Behind a delivery robot's front window sits a camera, which must keep its aim although the plastic body swells. It therefore hangs from the metal ring at the top of the frame. Coordinates: x from the centreline, y rearward, z from the ground.

- Ring: underside at z = 639, front edge at y = -331, M4 threads at (±64, -324).
- Camera: 40 g, 34 mm deep from its mounting face to its lens, which must end at y = -348. Lens centre at x = 0, z = 570. Two M3 screws at x = ±20; the USB plug leaves from the middle of its back.
- A stick-on tie mount, 12.5 mm square, for the lidar's cable needs a flat spot behind, at x = -26, z = 540.
- Display boards begin at x = ±83.
- Shocks of 3 g. Dry, but damp air.
- 50 a year.

Lens position minus camera depth puts the mounting face at y = -314. The simplest part that reaches it from the ring is one bent angle: 2 mm 5052 sheet, laser cut, folded once and anodised.

The flange points forward to the ring's front edge and takes the two M4 screws. The plate hangs down to z = 527, which leaves a flat spot for the tie mount below the camera. At 152 mm wide, it covers both screws and still stays 7 mm from each display board.

Strength is no issue: at 3 g the camera's 40 g is 1.2 N, 69 mm below the ring, and the hanging plate's own 90 g is 2.6 N, 56 mm below it, which together give about 2.3 MPa at the bend. The width mainly keeps the camera from twisting.

A 17 mm hole passes the USB plug. The 4.2 mm holes beside it take M3 clinch nuts, so the camera is screwed on from the front with one hand.

The part in CadQuery (millimetres):

```python
"""Face carrier."""

import cadquery as cq

CAMERA_Z = 570
RIM_Z = 645
RING, RING_T = (330, 662, 30), 6
SHEET_T = 2
CARRIER_Y = 314
CAMERA_SCREW_X = 20
FACE_SCREWS = [(x, -324) for x in (-64, 64)]
CLEAR = {3: 3.4, 4: 4.5, 5: 5.5, 6: 6.6}
CLINCH = {3: (4.2, 6.3, 1.5), 4: (5.4, 7.9, 2), 5: (6.4, 8.7, 2)}  # shank, body, height
RING_Z = RIM_Z - RING_T


def carrier_section(low):
    """A plate that hangs from the top ring by a flange that points outward."""
    front, back = -CARRIER_Y, SHEET_T - CARRIER_Y
    inside, outside = SHEET_T, 2 * SHEET_T  # bend radii
    return (
        cq.Workplane("YZ")
        .moveTo(back, low)
        .lineTo(back, RING_Z - outside)
        .tangentArcPoint((-outside, outside))
        .lineTo(-RING[1] / 2, RING_Z)
        .lineTo(-RING[1] / 2, RING_Z - SHEET_T)
        .lineTo(front - inside, RING_Z - SHEET_T)
        .tangentArcPoint((inside, -inside))
        .lineTo(front, low)
        .close()
    )


def make_face_carrier():
    top = cq.Workplane("XY", origin=(0, 0, RING_Z))
    front = cq.Workplane("XZ", origin=(0, -CARRIER_Y, 0))
    return (
        carrier_section(527)
        .extrude(76, both=True)
        .copyWorkplane(top)
        .pushPoints(FACE_SCREWS)
        .hole(CLEAR[4], SHEET_T)
        .copyWorkplane(front)
        .pushPoints([(0, CAMERA_Z)])
        .hole(17, SHEET_T)
        .copyWorkplane(front)
        .pushPoints([(s * CAMERA_SCREW_X, CAMERA_Z) for s in (-1, 1)])
        .hole(CLINCH[3][0], SHEET_T)
    )


result = make_face_carrier()
```
